- Slow shaft of a gear reducer: takes 300 Nm from a gear to a chain sprocket at 58 rpm, in both directions.
- Positions in mm, rearward from the shoulder the sprocket rests on.
- Sprocket: bore 25, from −50 to 0, key 8×7×45, held by an M10 screw in the shaft end. Chain pull 5,550 N at −25 in any direction, and 1,110 N along the shaft.
- Lip seal for a 38 shaft, 8 to 16, pushed on from the front.
- Front bearing, bore 30, 21 to 46; it locates the shaft both ways.
- Spacer ring 46 to 54, then a gear hub 54 to 115, bore 29.99 with a lead of 30.4 in its front 13 mm, key 8×7×50 starting at 62. Tooth force 6.8 kN around the shaft and 3.2 kN toward it, at radius 43.9, thrust 0.9 kN.
- Rear bearing, bore 25, 119 to 134, fixed on the shaft.
- Bearings and gear go on from the rear.
- 5,000 a year.

The 25 mm end has the highest combined stress. At the inner end of its keyseat, 5,550 N × 22 mm and 300 Nm give about 210 MPa combined. Tempered 42CrMo4 yields at about 650, so the shaft can be turned from bar, milled and ground.

Bending reverses with every turn, though, and in fatigue the weakest place is the front end of the gear's keyseat. With the chain pulling the worst way, 225 Nm from it and 90 Nm from the teeth give about 120 MPa on the full 30 section. The steel bears some 450 MPa reversed, which size and a milled keyseat cut to between 135 and 190. That is a thin margin: 5 million turns at full load, 60 days at 58 rpm, must show that the shaft lasts before the series is made.

Only the seal's track needs hardening. The bar has about 30 HRC and seal makers ask for 45, so grit from the chain would score it. Induction harden the collar from 6 to 18 before it is ground.

Diameters fall from a 38 collar to 30 and then 25, so bearings, spacer and gear slide on from the rear. The collar is both the seal track and the stop for the front bearing. A circlip behind the gear closes the stack of bearing, spacer and hub, and a second one holds the rear bearing.

Seats are 0.006 over nominal for a light press. Behind the gear seat the shaft drops to 29.9, so parts start freely. Round reliefs, 0.3 deep, let the grinding wheel run out at the shoulders. The collar's front tapers from 35 to 38 over 3 mm to open the seal's lip. Both keyseats are 4 deep with round ends.

CAD program (CadQuery, mm):

```python
"""Output shaft."""

import math

import cadquery as cq

COUNTER_Y = 55
TIGHT = 0.006
POINT = 140  # drill point
TAP_DRILL = {6: 5, 8: 6.8, 10: 8.5, 12: 10.5}
TIP_Z = -50
SPIGOT_Z = 8
OUT_FRONT = (30, 62, 25, 21)  # BS2-2206-2RS, locates its shaft; greased for life, since it is above the oil with the shaft up
OUT_REAR = (25, 52, 15, 119)  # NJ205, floating
OUT_SEAL = (38, 65, 8, SPIGOT_Z)
SHAFT_LEAD = 3
CLIPS = {19: (18, 1.3, 1.2), 25: (23.9, 1.3, 1.2), 30: (28.6, 1.6, 1.5),  # DIN 471: groove diameter and width, thickness
         62: (65, 2.15, 2), 72: (75, 2.65, 2.5)}  # DIN 472
M2, COUNTER_TEETH, GEAR_TEETH, SHIFT2 = 1, 22, 87, 0.15  # module, teeth of the pinion and of the gear on this shaft, profile shift
HELIX2 = math.degrees(math.acos(M2 * (COUNTER_TEETH + GEAR_TEETH) / 2 / COUNTER_Y))
GEAR = (M2, GEAR_TEETH, -SHIFT2, -HELIX2, 65, 115)
GEAR_HUB = (OUT_FRONT[0], 46, 54, 13)  # the key's flanks are 6 in before the fit bites
END_D, END_TAP, END_SINK_D = 25, (10, 22, 27), 12.5  # M10 centre hole after DIN 332
OUT_END_Z = 138
LEAD_UNDER = 0.1
RELIEF_R = 1
RELIEF_H = 0.3
CENTRE_D = 5
END_KEY = (8, 7, 45, TIP_Z + 2, 4)
GEAR_KEY = (8, 7, 50, 62, 4)


def rear(bearing):
    return bearing[3] + bearing[2]


def spun(profile):
    """A body of revolution through (diameter, z) points."""
    points = [(d / 2, z) for d, z in profile]
    return cq.Workplane("XZ").polyline(points).close().revolve(360, (0, 0, 0), (0, 1, 0))


def solid(profile):
    """The same, closed along the axis."""
    return spun([(0, profile[0][1]), *profile, (0, profile[-1][1])])


def pin(d, z0, z1, angle=0):
    """A cylinder, or a cone that narrows from z0 to z1."""
    return solid([(d, z0), (d - 2 * abs(z1 - z0) * math.tan(math.radians(angle)), z1)])


def tip(d):
    return d / 2 / math.tan(math.radians(POINT / 2))


def tapped(m, thread, depth):
    """A blind tapped hole from z = 0 upward, with its countersink and drill point."""
    core, sink = TAP_DRILL[m], m + 1
    return spun([(0, 0), (sink, 0), (m, (sink - m) / 2), (m, thread), (core, thread), (core, depth), (0, depth + tip(core))])


def groove(d, z):
    """The circlip groove (diameter, from, to) beside the face z."""
    return CLIPS[d][0], z, z + CLIPS[d][1]


def make_key(key, d):
    plane = cq.Plane(origin=(d / 2 - key[4], 0, key[3] + key[2] / 2), xDir=(0, 0, 1), normal=(1, 0, 0))
    return cq.Workplane(plane).slot2D(key[2], key[0]).extrude(key[1])


def shaft(profile, reliefs, grooves, keys):
    """A turned shaft with its reliefs (diameter, middle), circlip grooves (diameter, from, to) and keyseats."""
    body = solid(profile)
    for d, z in reliefs:
        body = body.cut(
            cq.Workplane("XZ")
            .center(0, 0)
            .pushPoints([(d / 2 + 2 * RELIEF_R, z)])
            .slot2D(4 * RELIEF_R, 2 * RELIEF_R)
            .revolve(360, (0, 0, 0), (0, 1, 0))
        )
    for d, z0, z1 in grooves:
        body = body.cut(spun([(d, z0), (d + 8, z0), (d + 8, z1), (d, z1)]))
    for key, d in keys:
        body = body.cut(make_key(key, d))
    return body


def relief(d, z, way):
    """A round run-out for the grinding wheel beside the shoulder z."""
    return d - 2 * RELIEF_H, z + way * RELIEF_R


def centre_hole(z):
    return spun([(0, z), (CENTRE_D, z), (0, z - CENTRE_D / 2 / math.tan(math.radians(30)))])


def output_profile():
    collar, seat, journal, lead = OUT_SEAL[0], OUT_FRONT[0] + TIGHT, OUT_REAR[0] + TIGHT, OUT_FRONT[0] - LEAD_UNDER
    return [(END_D - 2, TIP_Z), (END_D, TIP_Z + 1), (END_D, -RELIEF_R), (END_D + 2 * RELIEF_R, 0), (OUT_SEAL[0] - SHAFT_LEAD, 0), (collar, 3),
            (collar, OUT_FRONT[3]), (OUT_FRONT[0] + 2 * RELIEF_R, OUT_FRONT[3]), (seat, OUT_FRONT[3] + RELIEF_R), (seat, GEAR[5] + 0.5), (lead, GEAR[5] + 1.5),
            (lead, OUT_REAR[3]), (journal, OUT_REAR[3]), (journal, OUT_END_Z - 0.7), (OUT_REAR[0] - 1, OUT_END_Z)]


OUTPUT_RELIEFS = [relief(END_D, 0, -1), relief(OUT_FRONT[0], OUT_FRONT[3], 1), relief(OUT_REAR[0], OUT_REAR[3], 1)]
OUTPUT_GROOVES = [groove(OUT_FRONT[0], GEAR[5]), groove(OUT_REAR[0], rear(OUT_REAR))]

result = (
    shaft(output_profile(), OUTPUT_RELIEFS, OUTPUT_GROOVES, [(END_KEY, END_D), (GEAR_KEY, GEAR_HUB[0])])
    .cut(tapped(*END_TAP).translate((0, 0, TIP_Z)))
    .cut(pin(END_SINK_D, TIP_Z, TIP_Z + 3, angle=30))
    .cut(centre_hole(OUT_END_Z))
)
```
